- Upper half of a plate that guides a wafer comb up and down by 120 mm, and ends its upward stroke.
- Datum: the seam with the lower half, the middle line and the front face. The lower half is 156 wide and 15 thick.
- Two 9 mm guide rails run on across the seam, 55 either side of the middle, up to 118.5. Their M3 holes are 20 apart, the first 11 up.
- A plastic nose on the comb, 13 wide with round ends, rises along the middle and reaches 6 mm behind the front face. Its top must stop 122 up.
- On the operator's edge sits a latch block, with M3 screws 43.5 and 53.5 up.
- The two halves must line up so that the rails stay straight.
- Loads: 35 N up on the stop, from 25 N by hand and 10 N of spring surplus. A full comb, 5 kg, can reach it at 250 mm/s.
- The crank lifts this plate too.
- 20 a year, clean room.

Rails, stop and latch all refer to one another, so they share one plate: 132 mm high, 156 wide and 15 thick. It is milled from 6061 and anodised.

Six M3 threads a side hold the rails. At the seam, two 4 mm dowels line the halves up, and M4 threads in the rear take splice plates, which leaves the front free for the rails.

The nose runs in a 16 mm slot, open at the seam so that it can pass from the lower half. The slot's round end, 122 mm up, is the stop.

Behind the slot a pocket, 38 mm wide and 12 deep, leaves a 3 mm web. The nose reaches through it; 35 N is little for such an edge, but arrival at 250 mm/s is to be tested. The pocket takes 34 cm³, 90 g, off what the crank lifts.

M3 threads in the operator's edge take the latch block.

The part in CadQuery (millimetres):

```python
"""Upper upright."""

import math
import cadquery as cq

NEAR, FAR = -1, 1  # the operator stands on the near side
SIDES = (NEAR, FAR)
THREAD_PITCH = {3: 0.5, 4: 0.7}
TAP_DRILL = {3: 2.5, 4: 3.3}
HEAD_HEIGHT = {3: 3, 4: 4}  # of cap screws
HEAD_UNDER = 0.2  # of a sunk head, below the face

DOWEL_D, DOWEL_LENGTH, DOWEL_PLAY = 4, 16, 0.02
DOWEL_ROOM = 1
SEAM_DOWEL_Y = 46
SLOT_PITCH = 10

RAIL_H, RAIL_SINK, RAIL_PITCH, RAIL_HOLES = 6.5, 3.5, 20, 16  # MGN9C
UPRIGHT_X, UPRIGHT_HALF, UPRIGHT_Z, SEAM_Z = (751, 766), 78, (73.5, 402), 270
BATCH_RAIL_Y = 55
BATCH_RAIL_Z = 231
BATCH_RISE = 120  # from stop to stop; each notch block is set with the comb on its stop
SPLICE_T = 8
SPLICE_Y = 51
SPLICE_PITCH = (30, 20)
NOSE_Z = (252, 272)
NOSE_SLOT_W, NOSE_SLOT_WEB = 16, 3
UPRIGHT_T = UPRIGHT_X[1] - UPRIGHT_X[0]
SLOT_RELIEF, SLOT_RELIEF_DEPTH = 11, UPRIGHT_T - NOSE_SLOT_WEB  # the pocket behind the slot
SLOT_RELIEF_WALL = 3  # between that pocket and the top edge
NOTCH_BLOCK_T = 8
SIDE_HOLE_Z = [243.5 + SLOT_PITCH * k for k in range(9)]
MID_X = sum(UPRIGHT_X) / 2


def sunk_grip(d, thickness):
    """What a cap screw passes through, its head just under the face of a piece of this thickness."""
    return round(thickness - HEAD_HEIGHT[d] - HEAD_UNDER, 2)


def thread_depth(d, length, grip):
    """The thread runs a pitch and a half past the screw's tip, to the next half millimetre."""
    return math.ceil(2 * (length - grip + 1.5 * THREAD_PITCH[d])) / 2


def tapped_holes(face, points, d, length, grip):
    """Threads with their tap drill running two pitches deeper, below a face."""
    depth = thread_depth(d, length, grip)
    drills = face.pushPoints(points).circle(TAP_DRILL[d] / 2).extrude(-(depth + 2 * THREAD_PITCH[d]))
    threads = face.pushPoints(points).circle(d / 2).extrude(-depth)
    return drills.union(threads)


def upright_slot(vs, width, depth):
    return (
        cq.Workplane("YZ", origin=(UPRIGHT_X[1], 0, sum(vs) / 2))
        .slot2D(vs[1] - vs[0], width, 90)
        .extrude(-depth)
    )


# Only the holes above the seam fall in this half
rail_z = [BATCH_RAIL_Z + RAIL_PITCH * (k - (RAIL_HOLES - 1) / 2) for k in range(RAIL_HOLES)]
rail_points = [(z, side * BATCH_RAIL_Y) for side in SIDES for z in rail_z if z > SEAM_Z]
splice_points = [
    (side * SPLICE_Y + a * SPLICE_PITCH[0] / 2, SEAM_Z + SPLICE_PITCH[1] / 2)
    for side in SIDES
    for a in SIDES
]
side_points = [(MID_X, z) for z in SIDE_HOLE_Z if z > SEAM_Z]

plate = (
    cq.Workplane("XY", origin=(UPRIGHT_X[0], 0, SEAM_Z))
    .box(UPRIGHT_T, 2 * UPRIGHT_HALF, UPRIGHT_Z[1] - SEAM_Z, centered=(False, True, False))
)

# The nose slot, and the pocket behind it
plate = plate.cut(upright_slot((NOSE_Z[0], NOSE_Z[1] + BATCH_RISE), NOSE_SLOT_W, UPRIGHT_T))
plate = plate.cut(
    upright_slot(
        (NOSE_Z[0] - SLOT_RELIEF, UPRIGHT_Z[1] - SLOT_RELIEF_WALL),
        NOSE_SLOT_W + 2 * SLOT_RELIEF,
        SLOT_RELIEF_DEPTH,
    )
)

# Slip fits for the seam dowels
plate = plate.cut(
    cq.Workplane("XY", origin=(MID_X, 0, SEAM_Z))
    .pushPoints([(0, side * SEAM_DOWEL_Y) for side in SIDES])
    .circle((DOWEL_D + DOWEL_PLAY) / 2)
    .extrude(DOWEL_LENGTH / 2 + DOWEL_ROOM)
)

# Threads for the batch rails, the splices and the notch block
rail_face = cq.Workplane("ZY", origin=(UPRIGHT_X[0], 0, 0))
splice_face = cq.Workplane("YZ", origin=(UPRIGHT_X[1], 0, 0))
side_face = cq.Workplane("XZ", origin=(0, -UPRIGHT_HALF, 0))
plate = (
    plate.cut(tapped_holes(rail_face, rail_points, 3, 8, RAIL_H - RAIL_SINK))
    .cut(tapped_holes(splice_face, splice_points, 4, 12, sunk_grip(4, SPLICE_T)))
    .cut(tapped_holes(side_face, side_points, 3, 10, sunk_grip(3, NOTCH_BLOCK_T)))
)

result = plate.translate((-UPRIGHT_X[0], 0, -SEAM_Z))
```
